- Job: stop the fixed ring of a helicopter drone's swashplate from turning, while it slides and tilts.
- The ring's pin carries a turned acetal shoe: a 6.9 mm body between two flanges, 9 across, whose inner faces are 2.7 apart.
- Datum: the line through two M3 threads, 19 apart, in the upright face of a servo bulkhead. The shoe's centre travels from 11 to 50 mm above this line, midway between the threads.
- The bulkhead's top edge is 5.5 above the line. A notch for the shoe, 11 wide, lowers it to 2.5.
- Below the line the servo's case stands 21 out of the same face. Its top is 7.5 below the line, and it reaches 12 to one side of the threads' middle and 28 to the other.
- Load: the drag of the swashplate's bearing. Sideways play shows up directly as steering error.
- Spray and dust reach it, and nobody will grease it.
- 200 a year.

The shoe's flanges straddle the guide, so this is a flat strip with a long slot. I rout it from 2.5 mm acetal sheet, which leaves 0.1 mm beside each flange. Acetal runs dry and can't corrode. Against an acetal shoe it wears faster than against another material, but the load is light and two screws release the strip.

The slot is 7 wide, so the shoe has 0.1 of play. Its closed top lets the shoe's centre rise to 51, a millimetre past the need. The flanges can't pass the slot, so its foot opens into a 9.4 hole, level with the screws, where the shoe goes in. Once the strip is screwed on, the bulkhead stands behind this hole and the shoe can't drop back out.

The strip is 27 wide at the screws and narrows to 15 at the top, where 4 mm remains on each side of the slot. Its foot ends 7 below the screws' line, 0.5 clear of the servo's case.

CAD program (FreeCAD, mm):

```python
"""Swash guide. x runs up the strip, and the line through the two screws is at x = 449.5; y = 0 is midway between them."""

import FreeCAD as App
import Part
from FreeCAD import Vector

CLEAR = {3: 3.4, 4: 4.5, 5: 5.5, 6: 6.6}
GUIDE_SCREWS = [(-9.5, 449.5), (9.5, 449.5)]
GUIDE = 2.5
GUIDE_SLOT = 7
GUIDE_TOP = 504
SHOE_FLANGE = 4.5


def both_sides(half):
    """An outline that is the same on both sides of the x axis."""
    return [*half, *[(x, -y) for x, y in half[::-1]]]


KEYHOLE_Z = GUIDE_SCREWS[0][1]

points = [Vector(x, y, 0) for x, y in both_sides([(442.5, 13.5), (455, 13.5), (466, 8.5), (GUIDE_TOP + 4, 7.5)])]
guide = Part.Face(Part.makePolygon(points + points[:1])).extrude(Vector(0, 0, GUIDE))
corners = [e for e in guide.Edges if abs(e.CenterOfMass.z - GUIDE / 2) < 1e-6]
guide = guide.makeFillet(3, corners)

r = GUIDE_SLOT / 2
x1, x2 = KEYHOLE_Z + r, GUIDE_TOP - r
slot = Part.Wire([
    Part.LineSegment(Vector(x1, -r, 0), Vector(x2, -r, 0)).toShape(),
    Part.Arc(Vector(x2, -r, 0), Vector(GUIDE_TOP, 0, 0), Vector(x2, r, 0)).toShape(),
    Part.LineSegment(Vector(x2, r, 0), Vector(x1, r, 0)).toShape(),
    Part.Arc(Vector(x1, r, 0), Vector(KEYHOLE_Z, 0, 0), Vector(x1, -r, 0)).toShape(),
])
guide = guide.cut(Part.Face(slot).extrude(Vector(0, 0, GUIDE)))
guide = guide.cut(Part.makeCylinder(SHOE_FLANGE + 0.2, GUIDE, Vector(KEYHOLE_Z, 0, 0)))  # the shoe goes in here
for y, z in GUIDE_SCREWS:
    guide = guide.cut(Part.makeCylinder(CLEAR[3] / 2, GUIDE, Vector(z, y, 0)))

result = guide.removeSplitter()
Part.show(result)
```
